On top of a robot's shoulder, sixteen screw heads and a grease plug have to be hidden and kept clean, yet reached for yearly greasing. They lie in a round recess, 150 mm across and 3 mm deep, and all end at least 1 mm below its floor. Three M4 threads in that floor, evenly spaced on a 62 mm circle round the shoulder axis, are there for the closure. Nothing sweeps close above this spot, but hands and sleeves touch it. The hall is dry; 500 closures are needed each year.

A plain disc does this. The blank is cut by laser from 5 mm 5052 sheet, its top edge is turned, and it is tumbled and painted.

At 149.6 mm it drops into the 150 mm recess with 0.2 mm all round. The middle stands 2 mm above the arm, so that 2.65 mm of metal stays under the M4 countersinks, which are 2.35 mm deep. Over the outer 14 mm the top curves down to 3 mm, flush with the arm, so there is no step to catch a sleeve. The underside stays flat, because everything below it already ends under the recess's floor. Three countersunk screws come out for greasing. The disc then still lies flush in its recess, with no edge to grip and a gap too narrow for a fingernail, so a 40 mm suction cup, set on the middle between the screw holes, lifts it out.

The model, in build123d:

```python
"""Shoulder cap."""

import math
from build123d import *

CLEAR = {3: 3.4, 4: 4.5, 5: 5.5, 6: 6.6}
SINK = {3: 6.9, 4: 9.2}  # countersinks for ISO 10642 heads
ARM_Z1 = 240
CAP_D, CAP_Z, CAP_T, CAP_PCD, CAP_CROWN = 150, 237, 5, 62, 14


def polar(r, degrees):
    return r * math.cos(math.radians(degrees)), r * math.sin(math.radians(degrees))


def circle(pcd, count, start=0.0, at=(0, 0)):
    return [(at[0] + x, at[1] + y) for x, y in (polar(pcd / 2, start + 360 * k / count) for k in range(count))]


CAP_SCREWS = circle(CAP_PCD, 3, 180)


def upward(points, z):
    """Places on a face that looks up."""
    return [Pos(x, y, z) for x, y in points]


def countersunk(places, m, depth):
    with Locations(*places):
        CounterSinkHole(CLEAR[m] / 2, SINK[m] / 2, depth, 90)


def cap_crown():
    """The arc of (radius, height) in which the cap's top falls to the arm's."""
    r = CAP_D / 2 - 0.2
    with BuildLine() as crown:
        TangentArc((r - CAP_CROWN, CAP_T), (r, ARM_Z1 - CAP_Z), tangent=(1, 0))
    return crown.line


crown = cap_crown()
with BuildPart() as cap:
    with BuildSketch(Plane.XZ) as section:
        with BuildLine():
            add(crown)
            Polyline(crown @ 1, ((crown @ 1).X, 0), (0, 0), (0, CAP_T), crown @ 0)
        make_face()
    revolve(section.sketch, Axis.Z)
    countersunk(upward(CAP_SCREWS, CAP_T), 4, CAP_T)

result = cap.part
```
